In a toy's gearbox, this small gear takes the motion for all the show gears off the main upright shaft. It drives an acetal gear of 37 teeth, module 0.5, at a centre distance of 12.5 mm. That gear's profile is shifted by -0.3 modules; its tips reach 9.7 mm radius and its teeth are 2.5 mm wide. The reduction has to be 13:37.

The shaft is 2.5 mm thick and knurled over 4 mm, directly above a step to 3 mm. The gear is pressed down to that step from the shaft's free end, and the 4 mm are all the height it has. A mating tooth runs past its middle.

The shaft turns at 200 rpm and passes on up to 13 mN m. The gearbox is greased and closed for life. Yearly need: 100,000.

Thirteen teeth of a normal profile would be undercut at the root. A shift of +0.3 modules avoids that, thickens the roots and matches the mate's -0.3, so the 12.5 mm centre distance stays standard.

At 13 mN m the teeth carry 13 / 3.25 = 4 N. On 2.5 mm of face that is about 10 MPa at the root, which is little for nylon. I choose PA6 because it runs well against acetal, and mould it, since the teeth then cost nothing extra.

The root radius is 2.7 mm, which leaves 0.1 mm to the mate's tips and nearly 1.5 mm of wall round the bore. That wall has to hold the press fit: the bore is 2.48 mm and led in at both ends, so it also fits the cone at the shaft's step. The teeth run over the full 4 mm. The gate sits in a dimple in the end face, where its stub can't rub.

The part in CadQuery (millimetres):

```python
"""Branch pinion."""

from math import acos, cos, pi, radians, sin, tan
import cadquery as cq

SHAFT_D = 2
BODY_D = 2.5
TIGHT = 0.02
CHAMFER = 0.3
STEP = 0.25
MODULE = 0.5
SHIFT = 0.3
GEAR_L = 4
BRANCH_PINION_N = 13
GATE_OUT = 0.75
GATE_SINK = 0.4


def press_bore(low, high, d=SHAFT_D):
    """The bore for a knurled shaft, led in at both ends."""
    r = (d - TIGHT) / 2
    return (
        cq.Workplane("XZ")
        .polyline([(0, low), (r + STEP, low), (r, low + CHAMFER), (r, high - CHAMFER), (r + STEP, high), (0, high)])
        .close()
        .revolve(360, (0, 0, 0), (0, 1, 0))
    )


PRESSURE = radians(20)


def involute(angle):
    return tan(angle) - angle


def half_tooth(count, module, r, shift=0, play=0.06):
    """Half the angle that an involute tooth takes at radius r."""
    base = count * module / 2 * cos(PRESSURE)
    return (pi / 2 + 2 * shift * tan(PRESSURE) - play / module) / count + involute(PRESSURE) - involute(acos(base / max(r, base)))


def toothed(count, flank):
    """A wheel's outline from one flank, given as (radius, half angle) at root, foot, middle and tip. The first tooth lies on +X."""
    step = 2 * pi / count
    root, half = flank[0]
    tip = flank[3][0]
    wheel = cq.Workplane("XY").moveTo(root * cos(-half), root * sin(-half))
    for k in range(count):
        at = lambda r, a: (r * cos(k * step + a), r * sin(k * step + a))
        up, down = [at(r, -a) for r, a in flank], [at(r, a) for r, a in reversed(flank)]
        wheel = (
            wheel.lineTo(*up[1])
            .threePointArc(up[2], up[3])
            .threePointArc(at(tip, 0), down[0])
            .threePointArc(down[1], down[2])
            .lineTo(*down[3])
            .threePointArc(at(root, step / 2), at(root, step - half))
        )
    return wheel.close()


def spur(count, module, root, shift=0, play=0.06):
    r = count * module / 2
    tip = r + module * (1 + shift)
    foot = r * cos(PRESSURE)
    return toothed(count, [(q, half_tooth(count, module, q, shift, play)) for q in (root, foot, (foot + tip) / 2, tip)])


def gate_r(d=SHAFT_D):
    """Where a gear with this bore is gated."""
    return d / 2 + GATE_OUT


def gate_dimple(face, r, d=1.4):
    cone = cq.Solid.makeCone(
        d / 2, d / 2 - GATE_SINK * tan(radians(5)), GATE_SINK, cq.Vector(r, 0, face), cq.Vector(0, 0, -1)
    )
    return cq.Workplane(obj=cone)


d = BODY_D

pinion = (
    spur(BRANCH_PINION_N, MODULE, 2.7, SHIFT)
    .extrude(GEAR_L)
    .cut(press_bore(0, GEAR_L, d))
    .cut(gate_dimple(GEAR_L, gate_r(d), 0.8))
)

result = pinion
```
